Two jaws of an air gripper are moved by a cross pin in sloping slots. Between pin and slot goes a part that saves both from sliding wear.

- Pin: hardened, 4 m6.
- Slot: hardened and ground, 7 mm wide, in a jaw 4.75 mm thick with 0.3 mm chamfers on both rims. It leans 35° from the pin's 7.5 mm travel.
- Along the pin, measured from the piston's axis, the neighbours' faces stand at 4.2 and 9.0 mm; the jaw lies from 4.22 to 8.97 mm.
- Load: up to 530 N square to the slot's flank, on either flank.
- Lithium EP grease, renewed after a million cycles or more.
- Fitted by dropping it into the slot, before or after the pin.
- 3,000 a year.

The load is a line contact that reverses at each stroke, so I make a plain roller of 100Cr6, turned, through-hardened and ground inside and out. A 4 mm pin in a 7 mm slot leaves 1.5 mm a side, too little for sturdy needles and a ring.

The outside is 6.95 mm. The 0.05 mm of play lets it touch one flank at a time and roll; a tight roller would rub on the other. The bore is 4.04 mm, which slips over the largest pin.

At 4.6 mm long it has 0.2 mm of total end float between its neighbours. Chamfers of 0.3 mm ease it into the slot and leave 4.0 mm of contact. There 530 N gives 0.418 × √(530 × 206,000 / (4.0 × 3.475)) = 1,170 MPa, which hardened bearing steel carries.

The part in CadQuery (millimetres):

```python
"""Cam roller. Turns freely on the drive pin, and drives a jaw through its cam slot.

Z runs along the pin, away from the piston's axis. The roller's inner end is z = 0, 4.3 mm from that axis at mid-float.
"""

import cadquery as cq

LEAD = 0.3  # lead-in chamfer
SLOT_W = 7
PIN_D = 4
PIN_AS_SOLD = PIN_D + 0.01  # m6
PIN_HOLE = PIN_AS_SOLD + 0.03  # a slip fit on the pin
ROLLER_OD = SLOT_W - 0.05
ROLLER_L = 4.6

result = (
    cq.Workplane("XY")
    .circle(ROLLER_OD / 2)
    .circle(PIN_HOLE / 2)
    .extrude(ROLLER_L)
    .edges("%CIRCLE")
    .chamfer(LEAD)
)
```
